The side wall of a robot's cabinet is a painted band of 1.5 mm aluminium, open at the top. Its loose top cover needs something to seal on and be fixed to, and the band needs its shape held.

From the middle of the robot's base, x forward:
- The band's inside runs from x -233.5 to 248.5 and y ±208.5, with corners of R33.5.
- A foam gasket, squeezed to 1 mm, lies between this part and the cover.
- Eight M4 studs hang from the cover: (-214, ±189), (-120, ±197), (30, ±197), (237, ±120).
- Four M4 screws go on down into the frame, at (-220, ±120) and (152, ±120). The frame's flange there spans x 128 to 170.
- Keep clear below the cover: 79 mm round (-101, 0), 96 mm round (69, 0), 52 mm round (69, 80), 30 mm round (212, 0).
- 150 a year.

A flat frame does all of it: it holds the wall's outline, backs the gasket and takes the fixings. It is laser-cut from 2 mm aluminium, 482 × 417 mm, to the wall's inside shape. It can then be welded to the wall and painted with it, and needs no screws through the sides.

The border is 20 mm wide, which leaves room for the studs' nuts. Its inner corners have R14, and that leaves metal round the two studs at (-214, ±189), which square corners would cut into.

A bar 42 mm wide crosses it from x 128 to 170. It lies on the frame's flange, takes the two front screws, and ties the long sides together. The bar parts the middle into two openings, and these clear everything that hangs below the cover. All twelve holes are 4.5 mm, so studs and screws find their way despite some spread in the welded wall.

The model, in FreeCAD:

```python
"""Rim."""

import FreeCAD as App
import Part
from FreeCAD import Vector

WIDTH = 420
SKIN_T = 1.5
SHEET_T = 2
CAB_REAR = -235
CAB_FRONT = 250
CAB_R = 35
SIDES = (-1, 1)  # right, left
BEARER_X = (-194, 152)
RIM_W = 20
PARTITION_X = 128
PARTITION_FLANGE = 42
RIM_STUDS = [(x, s * y) for x, y in ((-214, 189), (-120, 197), (30, 197), (237, 120)) for s in SIDES]
HOOD_SCREWS = [(x, s * 120) for x in (-220, BEARER_X[1]) for s in SIDES]
CLEAR = {3: 3.4, 4: 4.5, 5: 5.5, 6: 6.6, 8: 9}  # ISO 273, medium


def holes(d, spots, z0=-1000, z1=1000):
    return [Part.makeCylinder(d / 2, z1 - z0, Vector(x, y, z0)) for x, y in spots]


def block(x0, x1, y0, y1, z0, z1, r):
    box = Part.makeBox(x1 - x0, y1 - y0, z1 - z0, Vector(x0, y0, z0))
    uprights = [e for e in box.Edges if abs(e.CenterOfMass.z - (z0 + z1) / 2) < 1e-4]
    return box.makeFillet(r, uprights)


INNER_Y = WIDTH / 2 - SKIN_T


def rim_shape(t, inset):
    rear, front, half = CAB_REAR + SKIN_T + RIM_W, CAB_FRONT - SKIN_T - RIM_W, INNER_Y - RIM_W
    side = WIDTH / 2 - inset
    part = block(CAB_REAR + inset, CAB_FRONT - inset, -side, side, 0, t, CAB_R - inset)
    part = part.cut(block(rear, PARTITION_X, -half, half, 0, t, 14))
    part = part.cut(block(PARTITION_X + PARTITION_FLANGE, front, -half, half, 0, t, 14))
    return part.cut(holes(CLEAR[4], RIM_STUDS + HOOD_SCREWS))


result = rim_shape(SHEET_T, SKIN_T)
Part.show(result)
```
